- Job: close the rear of a stepper motor, carry its rear bearing and leave a way out for a socket.
- Datum: the stator's rear face, z = 0; +z points away from it. Room to z = 14.
- Stator 42 mm square, bore 26 H6, with a rotor 0.06 mm inside it up to z = -1.5.
- Bearing 22 × 7 mm from z = 0 to 7, free to slide. Behind it lie a wave washer in a 0.35 mm gap and a 0.5 mm shim, both 16 to 22 mm in diameter. The 8 mm shaft ends at z = 7.5.
- Socket on +y, in cheeks 16 mm apart outside, its mouth 26.2 mm from the axis.
- Coil ends: from a 28.6 mm circle to an octagon 37 mm across flats, up to z = 4.9. A board 21 mm wide lies on them to 5.9, with pin tails to 6.5 and a 0.2 mm film behind.
- Four M3 tie screws on a 31 mm square; heads 5.6 × 2.4 mm, which may not stand proud.
- Push on the bearing: 565 N.
- 20,000 a year.

Most of this shape is pockets and a notch, which a die gives for nothing, so the cap is cast in A380. Only the stack side is turned: the stator seat, a 25.99 mm register and the bearing seat, all in one chucking so that they run true.

The bearing seat is 7.85 mm deep, the sum of bearing, washer gap and shim. That leaves 1.65 mm of floor in a 9.5 mm cap. With the 565 N acting about 1.5 mm inside the seat wall, the floor bends at some 27 MPa.

The tie heads sink 2.6 mm, which is deeper than the 2.5 mm floor. Pads 9 mm wide inside the pocket thicken the metal where those seats come close to it.

A notch 16.6 mm wide lets the socket and its cheeks out. It ends on a lip 3 mm thick that stands 4 mm out under the board. The pocket's floor runs on into the lip to clear the pin tails.

The part in CadQuery (millimetres):

```python
"""Rear cap."""

import math
import cadquery as cq

FRAME = 42.0
CAP_CORNER_D, CAP_BLEND = 54.0, 1.2
FRONT_L = 7.5
REAR_L = 9.5
BOLT_SQUARE = 31.0  # the four M3 tie screws
TIE_HOLE_D = 3.2
TIE_SEAT_DEPTH = 2.6
TIE_SEAT_D = 6.0
CAP_STOCK = 0.4
CAP_DRAFT, CORE_DRAFT = 1.0, 3.0
CAP_EDGE_R = 0.8
CAP_FLOOR = 2.5
REAR_POCKET_AF = 38.6
REGISTER_D, REGISTER_H = 25.99, 1.1  # h7: centres the cap in the honed bore, on two sheets
BOSS_R = 13.25
REAR_HOLE_D = 9.0
TIE_PAD_D, TIE_PAD_H = 9.0, 1.2
LIP_W, LIP_T, LIP_OUT = 16.0, 3.0, 4.0
LIP_RIM = 1.2
LEAD_IN = 0.3
SHEET = 0.5
STATOR_SHEETS = 46
CORE_SHEETS = 18
POLES = 8
BEARING_D, BEARING_W = 22.0, 7.0
BEARING_SEAT_D = BEARING_D + 0.01  # H7: the outer rings slide under the preload
MAGNET_T = 2.0
SPACER_L = 1.5
WAVE_T = 0.3
END_FLOAT = 0.05
WAVE_GAP = WAVE_T + END_FLOAT
SHIM_T = 0.5
STACK_L = STATOR_SHEETS * SHEET
STACK_FRONT = -FRONT_L
STACK_REAR = STACK_FRONT - STACK_L
STACK_MID = STACK_FRONT - STACK_L / 2
ROTOR_L = 2 * CORE_SHEETS * SHEET + MAGNET_T
ROTOR_REAR = STACK_MID - ROTOR_L / 2
REAR_BEARING_AT = ROTOR_REAR - SPACER_L - BEARING_W
REAR_SEAT_DEPTH = STACK_REAR - REAR_BEARING_AT + WAVE_GAP + SHIM_T
TIE_AT = [(sx * BOLT_SQUARE / 2, sy * BOLT_SQUARE / 2) for sx, sy in ((1, 1), (-1, 1), (-1, -1), (1, -1))]


def tan(degrees):
    return math.tan(math.radians(degrees))


def turned(points):
    """A solid of revolution about z from (radius, z) corners."""
    return cq.Workplane("XZ").polyline(points).close().revolve(360, (0, 0, 0), (0, 1, 0))


def frame_outline(corner_d, blend):
    return cq.Sketch().rect(FRAME, FRAME).circle(corner_d / 2, mode="i").vertices().fillet(blend)


def octagon(across_flats, corner_r):
    corner = across_flats / 2 / math.cos(math.pi / POLES)
    return cq.Sketch().regularPolygon(corner, POLES, 180 / POLES).vertices().fillet(corner_r)


def drafted(sketch, z, height, angle):
    """The sketch raised from z; its sides lean in by the angle."""
    return cq.Workplane("XY", origin=(0, 0, z)).placeSketch(sketch).extrude(height, taper=angle)


def coil_pocket(length, across_flats):
    return drafted(octagon(across_flats, 1.5), -CAP_STOCK, length - CAP_FLOOR + CAP_STOCK, CORE_DRAFT)


def cap_shell(length, height, pocket_af):
    """The casting's walls, octagonal pocket for the coil ends, and bearing boss."""
    floor = length - CAP_FLOOR
    boss_end = -REGISTER_H - CAP_STOCK
    boss = turned([(0, boss_end), (BOSS_R, boss_end), (BOSS_R + (floor - boss_end) * tan(CORE_DRAFT), floor), (0, floor)])
    return (
        drafted(frame_outline(CAP_CORNER_D, CAP_BLEND), -CAP_STOCK, height + CAP_STOCK, CAP_DRAFT)
        .faces(">Z").edges().fillet(CAP_EDGE_R)
        .cut(coil_pocket(length, pocket_af))
        .union(boss)
        .edges(cq.selectors.BoxSelector((-FRAME, -FRAME, floor - 0.01), (FRAME, FRAME, floor + 0.01)))
        .fillet(CAP_EDGE_R)
    )


def stack_side_cut(depth):
    """Seat, register and bearing pocket, which are turned in one chucking."""
    seat, register, end = BEARING_SEAT_D / 2, REGISTER_D / 2, -REGISTER_H
    return turned([(0, end - 1), (FRAME, end - 1), (FRAME, 0), (register, 0),
                   (register, end + LEAD_IN), (register - LEAD_IN, end), (seat + LEAD_IN, end), (seat, end + LEAD_IN), (seat, depth), (0, depth)])


def socket_notch():
    """The gap in the rear cap's wall; it ends on the lip."""
    return (
        cq.Workplane("XY", origin=(0, FRAME / 2 + 3, -CAP_STOCK))
        .rect(LIP_W + 0.6, 14)
        .extrude(REAR_L - LIP_T + CAP_STOCK, taper=CAP_DRAFT)
    )


def pin_room():
    # The floor runs on into the lip, under the socket's pins
    return (
        cq.Workplane("XY", origin=(0, FRAME / 2 + LIP_OUT - LIP_RIM - 4, REAR_L - CAP_FLOOR - 1))
        .rect(LIP_W - 2 * LIP_RIM, 8)
        .extrude(1, taper=CORE_DRAFT)
    )


def tie_cones(z, bottom_r, top_r, height):
    """A cone standing at z on each tie screw's axis."""
    cone = cq.Solid.makeCone(bottom_r, top_r, height)
    return (
        cq.Workplane("XY", origin=(0, 0, z))
        .pushPoints(TIE_AT)
        .eachpoint(lambda loc: cone.moved(loc), useLocalCoordinates=True)
    )


def make_rear_casting():
    floor, lip_face, seat = REAR_L - CAP_FLOOR, REAR_L - LIP_T, REAR_L - TIE_SEAT_DEPTH
    hole, seat_r = REAR_HOLE_D / 2, TIE_SEAT_D / 2
    lip_plan = (
        cq.Sketch()
        .push([(0, FRAME / 2 - 2 + (LIP_OUT + 2) / 2)])
        .rect(LIP_W, LIP_OUT + 2)
        .reset()
        .vertices(">Y")
        .fillet(1.0)
    )
    lip = drafted(lip_plan, lip_face, LIP_T, CAP_DRAFT).faces(">Z").edges().fillet(CAP_EDGE_R)
    rear_hole_from = REAR_SEAT_DEPTH - CAP_STOCK
    return (
        cap_shell(REAR_L, REAR_L, REAR_POCKET_AF)
        .cut(socket_notch())
        .union(lip)
        .cut(pin_room())
        .union(tie_cones(floor - TIE_PAD_H, TIE_PAD_D / 2 - 0.1, TIE_PAD_D / 2, TIE_PAD_H + 0.5))
        .cut(tie_cones(seat, seat_r, seat_r + TIE_SEAT_DEPTH * tan(CORE_DRAFT), TIE_SEAT_DEPTH))
        .cut(turned([(0, rear_hole_from), (hole, rear_hole_from), (hole + 0.2, REAR_L), (0, REAR_L)]))
    )


tie_holes = cq.Workplane("XY").pushPoints(TIE_AT).circle(TIE_HOLE_D / 2).extrude(REAR_L)

result = make_rear_casting().cut(stack_side_cut(REAR_SEAT_DEPTH)).cut(tie_holes)
```
